A quadcopter of up to 2.53 kg lands on its nose and slides over grass and grit. This part takes the wear in place of the lower deck.

Requirements, in mm from the aircraft's centre, x forward:
- It lies under the nose of a flat deck 3 thick, whose front edge is at about x = 84 and which is about 39 wide at x = 68.
- The deck has clearance holes for M3 at (69, ±15.25), with tapped posts standing above them.
- Two openings in the deck, between x = 72 and 79 and 1.3 to 7.3 either side of the centre line, stay open.
- Further back, screw heads stand 1.65 below the deck. They should not touch level ground before this part does.
- Nothing on its underside may catch.
- It must be replaceable with a hex key. 5,000 a year.

A wear plate should be cheap and quick to change, so this is a flat piece routed from phenolic laminate and held by two screws.

It is 2 mm thick. That puts its face 0.35 mm below the 1.65 mm screw heads further back. It also leaves depth for countersinks 1.6 mm deep, so the M3 heads lie flush and the aircraft slides on the plate and not on its screws.

The front edge follows the deck's nose, so no step is left to catch grass. The plate runs back only to x = 62, just behind the two screws, which keeps it to about 22 mm in length. Two windows match the deck's openings.

The part in FreeCAD (millimetres):

```python
"""Nose skid. Fitted face down, so that it slides on its face and not on its screws."""

import math
import FreeCAD as App
import Part
from FreeCAD import Vector

SIDES = (-1, 1)
SKID_T = 2
SINK_D = 6.4
M3_CLEAR = 3.2
NOSE_POST = (69, 15.25)
CORNER_R = 1.1
NOSE_EDGE = [(67, 19.8, 3), (78, 17, 18), (85.5, 9.5, 2.5), (81.8, 5.7, 1.2), (83.8, 0, 14)]
CHIN_WINDOW = [(72, 1.3), (79, 1.3), (77.5, 5.5), (72, 7.3)]
SKID_BACK = [(62, 0, 20), (63.5, 15.5, 2)]


def both_sides(half):
    """A whole outline from its left half."""
    return half + [(x, -y, *r) for x, y, *r in reversed(half) if y]


def rounded(corners, radius=0):
    """A polygon whose corners are rounded, each by its own radius or by the one given."""
    corners = [(Vector(c[0], c[1], 0), c[2] if len(c) > 2 else radius) for c in corners]
    turns = []
    for (before, _), (at, r), (after, _) in zip(corners[-1:] + corners, corners, corners[1:] + corners[:1]):
        a, b = (at - before).normalize(), (after - at).normalize()
        half_turn = a.getAngle(b) / 2
        setback = r * math.tan(half_turn)
        middle = at + (b - a).normalize() * (r / math.cos(half_turn) - r)
        turns.append((at - a * setback, middle, at + b * setback, b))
    edges = []
    for (start, middle, end, way_out), following in zip(turns, turns[1:] + turns[:1]):
        if (end - start).Length > 1e-6:
            edges.append(Part.Arc(start, middle, end).toShape())
        if (following[0] - end).dot(way_out) < -1e-6:
            raise ValueError(f"no room for the radius at {end}")
        if (following[0] - end).Length > 1e-6:
            edges.append(Part.LineSegment(end, following[0]).toShape())
    return Part.Face(Part.Wire(edges))


def pair(corners, radius=CORNER_R):
    """A window and its mirror image across the centre line."""
    return [rounded([(x, side * y) for x, y in corners], radius) for side in SIDES]


def across(*places):
    return [(x, side * y) for x, y in places for side in SIDES]


plate = rounded(both_sides(SKID_BACK + NOSE_EDGE)).extrude(Vector(0, 0, SKID_T))
for window in pair(CHIN_WINDOW):
    plate = plate.cut(window.extrude(Vector(0, 0, SKID_T)))
for x, y in across(NOSE_POST):  # countersinks
    hole = Part.makeCylinder(M3_CLEAR / 2, SKID_T + 2, Vector(x, y, -1))
    sink = Part.makeCone(SINK_D / 2, 0, SINK_D / 2, Vector(x, y, SKID_T), Vector(0, 0, -1))
    plate = plate.cut(hole).cut(sink)

result = plate
Part.show(result)
```
